This is the lower piece of a transformer core. It leads the flux up through the coil and back down on both sides. Datum: the middle of the joint plane with the upper yoke.

- Peak flux in the middle leg: 2.2 mWb at 50 Hz; at most 1.45 T. Sheets fill 96% of the stack.
- The coil slides over the middle leg. Its bore is 40.4 x 41.4 mm at the narrowest.
- Coil and insulation reach 39.9 mm to each side and are 59.6 mm high; they must not hold the yoke off its seat.
- The upper yoke is a bar 120 mm long, 20 mm high and 41 mm deep, of the same sheet. It butts on the leg ends and is welded at its two end faces.
- A foot with a deck 110 mm long is welded underneath, at both ends.
- 10,000 a year; steel is the largest mass, so scrap costs.

The flux sets the middle leg. At 40 x 41 mm with 96% fill it has 1,574 mm² of iron, so 2.2 mWb gives 1.4 T, and it enters the bore with 0.4 mm to spare. Each outer leg and the back carry half the flux and get half the width, 20 mm.

The windows are 20 x 60 mm. That leaves 0.1 mm beside the insulated coil and 0.4 mm of height, so the yoke seats on the legs and not on plastic.

Stamping from M400-50A sheet suits the outline: the windows of two facing Es join into two openings of 20 x 120 mm, exactly two yoke sheets, so nothing is lost there.

At 120 mm long, the back overhangs the foot's deck by 5 mm at each end, which gives the lower welds a corner. The yoke welds lie in grooves 0.5 mm deep across the end faces at the joint. The lower corners are rounded to 4 mm, and each has a 7 mm hole near it.

CAD program (build123d, mm):

```python
"""E stack. Legs up; the origin lies in the joint with the I stack."""

from build123d import *

CORE_L = 120
STACK = 41
CORE_HOLE = 7
E_CORNER = 4
LEG = CORE_L / 6
WELD_R, WELD_SINK = 4, 0.5

with BuildPart() as stack:
    with BuildSketch(Plane.XZ) as sheet:
        Rectangle(CORE_L, 4 * LEG, align=(Align.CENTER, Align.MAX))
        fillet(sheet.vertices().group_by(Axis.Y)[0], E_CORNER)
        with GridLocations(3 * LEG, 0, 2, 1):
            Rectangle(LEG, 6 * LEG, mode=Mode.SUBTRACT)
        with Locations((0, -3.5 * LEG)), GridLocations(5 * LEG, 0, 2, 1):
            Circle(CORE_HOLE / 2, mode=Mode.SUBTRACT)
        with GridLocations(CORE_L + 2 * (WELD_R - WELD_SINK), 0, 2, 1):
            Circle(WELD_R, mode=Mode.SUBTRACT)  # weld seams
    extrude(amount=STACK / 2, both=True)

result = stack.part
```
